Two shafts in a robot's hoist each turn a pair of tape spools, and both must be the same part. From a shaft's middle, a 6004 bearing, 20 mm bore, lies from 158 to 170 mm on either side. Outside it sits a spool with a 20 mm bore, a 6 mm keyway and a length of 30.5 mm. One belt pulley, with a 24 mm bore and an 8 mm keyway, drives the shaft; it covers 102 to 130 mm on one shaft and 114 to 142 mm on the other. Each spool takes up to 13.8 N·m, and both tapes must stay level. Spool and bearing ring have to be held endways. Indoor use, 2,000 a year.

Twist matters more than strength, since one spool is 300 mm from the pulley. With 25 mm bar in the middle, 13.8 N·m turns that end by about 0.0016 rad, or 0.08 mm at the coil's radius of 50 mm. In the full 20 mm section the shear is only 9 MPa.

I take C45 bar, turn and tap both ends, mill three keyways, grind the journals and then black the whole shaft. The middle keeps the bar's diameter. From 100 mm outward it is 24 mm for the pulley, then 20.01 mm for the bearing and 19.99 mm for the spool.

The 8 mm keyway runs from 108 to 136 mm, so it overlaps either pulley position by 22 mm and one shaft fits both places. The shaft ends at 200 mm, 0.5 mm inside the spool. An M8 screw there clamps spool and inner ring against the shoulder at 158 mm. It needs a washer 24 mm across and 2 mm thick, since its head alone would pass into the spool's 20 mm bore.

The model, in CadQuery:

```python
"""Spool shaft."""

import cadquery as cq

JOURNAL = 19.99
CHEEK_Y = 170
SHAFT_JOURNAL = 20.01  # k5, for a 6004 bearing whose inner ring turns
KEYS = {20: (6, 6, 3.5), 24: (8, 7, 4)}  # DIN 6885 by shaft: width, height, depth in the shaft
SHAFT_D, SHAFT_HALF, SHAFT_SHOULDER, PULLEY_SEAT = 25, 200, 100, 24
SHAFT_KEYS = [(-185, 22, 20), (122, 28, PULLEY_SEAT), (185, 22, 20)]  # middle, length, shaft

SHAFT_END = [(SHAFT_D / 2, SHAFT_SHOULDER), ((PULLEY_SEAT - 0.01) / 2, SHAFT_SHOULDER), ((PULLEY_SEAT - 0.01) / 2, CHEEK_Y - 12), (SHAFT_JOURNAL / 2, CHEEK_Y - 12),
             (SHAFT_JOURNAL / 2, CHEEK_Y), (JOURNAL / 2, CHEEK_Y), (JOURNAL / 2, SHAFT_HALF - 1), (9, SHAFT_HALF), (0, SHAFT_HALF)]


def make_key(middle, length, d=20):
    width, height, depth = KEYS[d]
    return (
        cq.Workplane("YZ", origin=(d / 2 - depth, 0, middle))
        .slot2D(length, width, 90)
        .extrude(height)
    )


shaft = (
    cq.Workplane("XZ")
    .polyline([(r, -z) for r, z in SHAFT_END[::-1]] + SHAFT_END)
    .close()
    .revolve(360, (0, 0, 0), (0, 1, 0))
)
for end in ("<Z", ">Z"):
    shaft = shaft.faces(end).workplane(origin=(0, 0, 0)).hole(8, 20)
for middle, length, d in SHAFT_KEYS:
    shaft = shaft.cut(make_key(middle, length, d))

result = shaft
```
